The left flank of a robot's base needs a cover that comes off alone for service. With the origin on the hall floor under the drive axle and x forward, it stands over a floor plate at z = 35 and meets a front cover at x = 115, a tail cover at y = 250 and an inner cover at y = 317. Mast parts inside y = 315 rise through the top ahead of x = -352, and end at z = 403 behind it; a belt drive behind the cover reaches y = 381 up to z = 115. The robot works in aisles 900 mm wide. A safety scanner stands at the rear corner, round (-603, 322), and looks out level at z = 188, both along this flank and across the tail. A steel channel inside the cover, clear from z = 175 to 201 and ending at y = 359, frames this view and shuts off the battery and the drives behind it; round the scanner, from x = -657 to -586, its 3 mm floor and roof run on out to y = 385. Threaded blocks (M4) stand at x = -560, -372 and 92, z = 66, and one more under the roof at x = -368, y = 343. A tail light's lead passes through at y = 278, z = 282. A rubber safety edge, z = 39 to 59, runs from the tail over the cover's skirt to x = -398; its end is held by reclosable tape. 200 a year; tooling money is short.

It is a large, thin, curved cover in small numbers, so I form it from ABS under vacuum, nominally 3 mm thick, over a single-sided tool. The skirt and the roof lean by 2° so that it releases.

The flank lies at y = 393 at its foot and at y = 386 higher up, which leaves 2 mm to the belt drive. The lower edge stands 0.5 mm above the floor plate. In front the tall part slopes down to a low rim.

The scanner needs a free view, so a slit is sunk into the flank at z = 188. From the tail to x = -360 its floor is cut open, 26 mm high. Further forward it runs on as a closed groove to about x = -145, so the scanner sees along the side. Two notches at the rear corner let the scanner stand out; the wider one also clears the channel's floor and roof there, by 2 mm at each end.

A router trims the shell round the mast and opens slit and notches. Four 4.5 mm holes take screws from outside, so the shell comes off alone once the safety edge's end is peeled back, and a 7 mm hole passes the light's lead.

The model, in build123d:

```python
"""Left shell."""

import math
from functools import cache
from build123d import *

SIDES = (1, -1)  # left, right
CLEARANCE = {3: 3.4, 4: 4.5, 5: 5.5, 6: 6.6, 8: 9, 10: 11, 12: 13.5, 14: 15.5, 16: 17.5}
SHELL_WALL = 3
GROUND_CLEARANCE, FLOOR_T = 25, 10
FLOOR = GROUND_CLEARANCE + FLOOR_T  # top of the chassis floor
HEM = 0.5  # a shell's lower edge stands so far over the plate under it
BASE_RADIUS, BASE_HALF, BASE_CORNER = 741, 393, 91  # both ends are arcs about the axle
SKIRT_LEAN = 2
RIM_TOP, RIM_BEVEL = 115, 25
BODY_TOP, BODY_INSET, BODY_BEVEL = 410, 7, 22
BLEND, EDGE_ROUND, ROOF_DRAFT = 12, 7, 2
CHEEK_TOP_X, CHEEK_FOOT_X, CHEEK_ROUND = -28, 95, 55
CHEEK_SEAM_Y = 317
FRONT_SEAM_X = 115
TAIL_SEAM_Y = 250
HAUNCH_TOP, HAUNCH_X = 185, (-398, -330)  # the skirt rises under the scanner slit
SLIT_Z, SLIT_HALF, SLIT_END_X, SLIT_INSET, SLIT_LEAN, SLIT_LIP = 188, 17, -398, 29, 8, 4
MAST_NOTCH_X = -356
LIGHT_W = 20
TAIL_LIGHT_Z, TAIL_LIGHT_Y = 282, (258, 368)
LEAD_HOLE = 7  # for the leads of lights and bumpers
SLIT_OPENING, SLIT_OPEN_X = 26, {1: -360, -1: -622}  # the slit is open from the left side round the tail into the right corner, and lined with steel
SLIT_ENDS = {1: -165, -1: SLIT_END_X}  # on the left it runs on, closed, so that the rear scanner sees along that side
SCANNER_NOTCHES, NOTCH_ROUND = (((-659, -608), (94, 213)), ((-659, -584), (163, 213))), 10  # in the left shell's skirt and lips, where that scanner stands out
FOOT_Y = (304, 312)
SHELL_SCREW_H = 31
SIDE_BLOCK_X = (-560, -372, 92)
ROOF_BLOCK_X = -368
WAYS = {"+X": (1, 0, 0), "-X": (-1, 0, 0), "+Y": (0, 1, 0), "-Y": (0, -1, 0), "+Z": (0, 0, 1), "-Z": (0, 0, -1)}
FROM_TOP = (Align.CENTER, Align.CENTER, Align.MAX)


def cos(degrees):
    return math.cos(math.radians(degrees))


def tan(degrees):
    return math.tan(math.radians(degrees))


def middle(span):
    return (span[0] + span[1]) / 2


def length(span):
    return span[1] - span[0]


def spots(way, level, points):
    """Places on a face that looks along way and lies at level; points hold the other two coordinates."""
    k = "XYZ".index(way[1])
    return [Location(Plane((*p[:k], level, *p[k:]), x_dir=(0, 1, 0) if k == 0 else (1, 0, 0), z_dir=WAYS[way])) for p in points]


def across(side, x, y, z, turn=0):
    """A place on the left or right side whose z points outward and whose y points up, turned nose down by turn."""
    return Pos(x, side * y, z) * Rot(0, turn, 0) * Location(Plane((0, 0, 0), x_dir=(-side, 0, 0), z_dir=(0, side, 0)))


def side_plane(y):
    """The plane of x and z at y; it looks toward -y."""
    return Plane.XZ.offset(-y)


def block(xs, ys, zs, mode=Mode.ADD):
    with Locations((middle(xs), middle(ys), middle(zs))):
        Box(abs(length(xs)), abs(length(ys)), abs(length(zs)), mode=mode)


def drill(places, d, depth):
    with Locations(*places):
        Cylinder(d / 2, depth, align=FROM_TOP, mode=Mode.SUBTRACT)


def shifted(points, by):
    """A run of straight lines, moved to its left."""
    ways = [(Vector(*b) - Vector(*a)).normalized() for a, b in zip(points, points[1:])]
    normals = [Vector(-w.Y, w.X) for w in ways]
    pairs = zip([normals[0], *normals], [*normals, normals[-1]])
    return [tuple(Vector(*p) + (a + b) * (by / (1 + a.dot(b))))[:2] for p, (a, b) in zip(points, pairs)]


def rounded(corners):
    """A face through corners (x, y) or (x, y, radius)."""
    area = sum(a[0] * b[1] - b[0] * a[1] for a, b in zip(corners, [*corners[1:], corners[0]]))
    with BuildSketch() as face:
        Polygon(*[c[:2] for c in (corners if area > 0 else corners[::-1])], align=None)
        for x, y, radius in (c for c in corners if len(c) > 2 and c[2]):
            fillet(face.vertices().sort_by_distance((x, y, 0))[0], radius)
    return face.sketch


def prism(section, axis, span, mode=Mode.ADD):
    """Extrudes a section along X (drawn in y, z), Y (drawn in x, z) or Z (drawn in x, y) over span."""
    low, high = sorted(span)
    plane = {"X": Plane.YZ.offset(low), "Y": side_plane(high), "Z": Plane.XY.offset(low)}[axis]
    extrude(plane * section, amount=high - low, dir=plane.z_dir, mode=mode)


def panel(xs, ys, radius=0):
    """A rectangular face between these limits."""
    return rounded([(xs[0], ys[0], radius), (xs[1], ys[0], radius), (xs[1], ys[1], radius), (xs[0], ys[1], radius)])


FAR = 2 * BASE_RADIUS
ROOF_BLOCK_Z = BODY_TOP - (FOOT_Y[1] - TAIL_SEAM_Y) * tan(ROOF_DRAFT) - SHELL_WALL


def shell_blocks(side, xs):
    return [Pos(x, side * (BASE_HALF - SHELL_WALL), FLOOR) * Rot(0, 0, side * 90) for x in xs]


def shell_screws(blocks):
    """Where a block's screw meets the outside of the leaning shell: its head bears on its lower rim."""
    return [at * spots("+X", SHELL_WALL - (SHELL_SCREW_H - 4) * tan(SKIRT_LEAN), [(0, SHELL_SCREW_H)])[0] for at in blocks]


ROOF_BLOCKS = {side: Location(Plane((ROOF_BLOCK_X, side * FOOT_Y[1], ROOF_BLOCK_Z), x_dir=(0, 0, 1), z_dir=(0, side, 0))) for side in SIDES}
SIDE_BLOCKS = {side: [*shell_blocks(side, SIDE_BLOCK_X), ROOF_BLOCKS[side]] for side in SIDES}
RUN_OUT = 16  # how far a forming tool runs on past the trimmed edge
LOW = FLOOR - RUN_OUT


def creases(solid, above):
    """The sharp edges of a solid that rise over a height."""
    sides = {}
    for face in solid.faces():
        for edge in face.edges():
            sides.setdefault(edge, []).append(face)
    return [e for e, faces in sides.items() if e.bounding_box().max.Z > above and faces[0].normal_at(e @ 0.5).dot(faces[-1].normal_at(e @ 0.5)) < 0.999]


def base_plan(inset):
    with BuildSketch() as plan:
        Circle(BASE_RADIUS - inset)
        Rectangle(2 * FAR, 2 * (BASE_HALF - inset), mode=Mode.INTERSECT)
        fillet(plan.vertices(), BASE_CORNER - inset)
    return plan.sketch


def skirt_inset(z):
    return (z - FLOOR) * tan(SKIRT_LEAN)


def bevel(size, inset):
    """The leg of a 45 degree bevel on a face that lies inset inside the skin."""
    return size - inset * (2 - math.sqrt(2))


CORNER_Y = BASE_HALF - BASE_CORNER
CORNER_X = math.sqrt((BASE_RADIUS - BASE_CORNER) ** 2 - CORNER_Y**2)
CORNER_ANGLE = math.degrees(math.atan2(CORNER_Y, CORNER_X))


def round_the_end(section, turn, reach_x):
    """Sweeps a section (out from the corners' centres, z) round the nose (turn 0) or the tail (180), and along both sides to reach_x."""
    end = Rot(0, 0, turn)
    revolve(end * Rot(0, 0, -CORNER_ANGLE) * Pos(BASE_RADIUS - BASE_CORNER, 0, 0) * (Plane.XZ * section), axis=Axis.Z, revolution_arc=2 * CORNER_ANGLE)
    for side, first in ((1, CORNER_ANGLE), (-1, -90)):
        centre = end * Pos(CORNER_X, side * CORNER_Y, 0)
        revolve(centre * Rot(0, 0, first) * (Plane.XZ * section), axis=Axis(centre.position, (0, 0, 1)), revolution_arc=90 - CORNER_ANGLE)
        extrude(centre * Rot(0, 0, side * 90) * (Plane.XZ * section), amount=CORNER_X - reach_x, dir=(-cos(turn), 0, 0))


def plan_sweep(section):
    """A solid on the base's plan, whose side follows section: corners (inset, z, radius) from the bottom up."""
    low, high = section[0][1], section[-1][1]
    rim = rounded([(0, low), *[(BASE_CORNER - inset, z, r) for inset, z, r in section], (0, high)])
    with BuildPart() as body:
        prism(base_plan(BASE_CORNER - 1), "Z", (low, high))
        for turn in (0, 180):
            round_the_end(rim, turn, 0)
    return body.part


@cache
def skirt_body(inset, top):
    """The leaning skirt with its bevelled top."""
    leg = bevel(RIM_BEVEL, inset)
    knee = top - inset - leg
    lean = inset + skirt_inset(knee)
    return plan_sweep([(inset + skirt_inset(LOW), LOW, 0), (lean, knee, BLEND - inset), (lean + leg, top - inset, BLEND - inset), (BASE_CORNER - 2, top - inset, 0)])


def cheek_line(inset):
    """The side view of the tall rear body: the rim, the sloping front and the top."""
    return shifted([(FAR, RIM_TOP), (CHEEK_FOOT_X, RIM_TOP), (CHEEK_TOP_X, BODY_TOP), (-FAR, BODY_TOP)], inset)


def roof_drop(y):
    return (abs(y) - TAIL_SEAM_Y) * tan(ROOF_DRAFT)


@cache
def slit_body(inset, end=SLIT_END_X):
    """The room of the scanner slit round the tail, with bevelled lips and round ends."""
    lip = SLIT_HALF + (SLIT_INSET - BODY_INSET - SLIT_LIP) * tan(SLIT_LEAN)
    line = shifted([(SLIT_INSET, 0), (SLIT_INSET, SLIT_HALF), (BODY_INSET + SLIT_LIP, lip), (-SLIT_LIP, lip + BODY_INSET + 2 * SLIT_LIP)], -inset)
    upper = [(BASE_CORNER - line[1][0], line[1][1], EDGE_ROUND + inset), (BASE_CORNER - line[2][0], line[2][1], EDGE_ROUND - inset), (BASE_CORNER - line[3][0], line[3][1])]
    whole = rounded([(u, SLIT_Z + h, *r) for u, h, *r in upper] + [(u, SLIT_Z - h, *r) for u, h, *r in upper[::-1]])
    half = rounded([(upper[0][0], 0), *upper, (upper[-1][0], 0)])
    with BuildPart() as slit:
        round_the_end(whole, 180, -end)
        for side in SIDES:
            at = Pos(end, side * CORNER_Y, SLIT_Z)
            revolve(at * Rot(0, 0, side * 90) * (Plane.XZ * half), axis=Axis(at.position, (0, 1, 0)), revolution_arc=180)
    return slit.part


def rear_body(inset, roof, slit_end=SLIT_END_X):
    """The tall rear body under a roof that falls toward the shell's face, on its skirt, less the scanner slit."""
    with BuildPart() as tower:
        prism(base_plan(BODY_INSET + inset), "Z", (LOW, BODY_TOP + RUN_OUT))
        add(roof, mode=Mode.INTERSECT)
        outside = lambda: [e for e in creases(tower.part, LOW + 1) if not at_run_out(e, roof)]
        chamfer(outside(), bevel(BODY_BEVEL, inset))
        fillet(outside(), BLEND - inset)
    ramp = shifted([(HAUNCH_X[1], RIM_TOP - 2 * RIM_BEVEL), (HAUNCH_X[0], HAUNCH_TOP + RIM_BEVEL)], inset * math.sqrt(2))
    with BuildPart() as haunch:
        add(skirt_body(inset, HAUNCH_TOP))
        slope = Vector(ramp[1][1] - ramp[0][1], 0, ramp[0][0] - ramp[1][0]).normalized()
        split(bisect_by=Plane((ramp[0][0], BASE_HALF - BODY_INSET, ramp[0][1]), z_dir=slope + Vector(0, 1, 0)), keep=Keep.BOTTOM)
        block((-FAR, HAUNCH_X[1] + 2 * RIM_BEVEL), (-FAR, FAR), (0, FAR), Mode.INTERSECT)
        add(roof, mode=Mode.INTERSECT)
    with BuildPart() as body:
        add([tower.part, haunch.part, skirt_body(inset, RIM_TOP)])
        add(slit_body(inset, slit_end), mode=Mode.SUBTRACT)
    return body.part


def at_run_out(edge, roof):
    """Whether an edge lies where the forming tool is cut off, beyond the shell."""
    box, limits = edge.bounding_box(), roof.bounding_box()
    return box.max.Y < limits.min.Y + 1e-3 or box.min.Y > limits.max.Y - 1e-3 or box.min.X > limits.max.X - 1e-3


@cache
def side_body(inset, side):
    """Either side's body, drawn on the left."""
    _, foot, crest, tail = cheek_line(inset + roof_drop(TAIL_SEAM_Y - RUN_OUT))
    toe = foot[0] + (foot[0] - crest[0]) * (foot[1] + RUN_OUT) / (crest[1] - foot[1])
    profile = rounded([(-x, *rest) for x, *rest in ((toe, -RUN_OUT), (*crest, CHEEK_ROUND - inset), tail, (-FAR, -RUN_OUT))])
    with BuildPart() as roof:
        extrude(profile, amount=BASE_HALF - TAIL_SEAM_Y + 2 * RUN_OUT, taper=ROOF_DRAFT)
    return rear_body(inset, across(1, 0, TAIL_SEAM_Y - RUN_OUT, 0) * roof.part, SLIT_ENDS[side])


@cache
def side_shell(side):
    with BuildPart() as shell:
        add(side_body(0, side))
        add(side_body(SHELL_WALL, side), mode=Mode.SUBTRACT)
        prism(slit_opening(side), "Y", (0, FAR), Mode.SUBTRACT)
        block((-FAR, FRONT_SEAM_X), (TAIL_SEAM_Y, FAR), (FLOOR + HEM, FAR), Mode.INTERSECT)
        block((MAST_NOTCH_X, FAR), (0, CHEEK_SEAM_Y), (0, FAR), Mode.SUBTRACT)  # round the mast, and along the inner cheek
        screw_holes(shell_screws(SIDE_BLOCKS[1]))
    return shell.part


def screw_holes(places):
    """The shells are screwed on from outside, with white heads"""
    drill([at * Pos(0, 0, 1) for at in places], CLEARANCE[4], 2 * SHELL_WALL)


def slit_opening(side):
    """The opening in the floor of a side shell's slit, from the seam to its round end"""
    span = (-BASE_RADIUS, SLIT_OPEN_X[side])
    with BuildSketch() as opening:
        with Locations((middle(span), SLIT_Z)):
            SlotOverall(length(span), SLIT_OPENING)
    return opening.sketch


def lead_hole(at):
    """A hole through a shell for the lead of what is bonded at this place."""
    drill([at * Pos(0, 0, SHELL_WALL)], LEAD_HOLE, 4 * SHELL_WALL)


def tail_light_lead(side):
    angle = math.degrees(math.asin((TAIL_LIGHT_Y[0] + LIGHT_W) / (BASE_RADIUS - BODY_INSET)))
    return Rot(0, 0, 180 - side * angle) * Pos(BASE_RADIUS - BODY_INSET, 0, TAIL_LIGHT_Z) * Rot(0, 90, 0)


with BuildPart() as shell:
    add(side_shell(1))
    for notch in SCANNER_NOTCHES:
        prism(panel(*notch, NOTCH_ROUND), "Y", (0, FAR), Mode.SUBTRACT)
    lead_hole(tail_light_lead(1))

result = shell.part
```
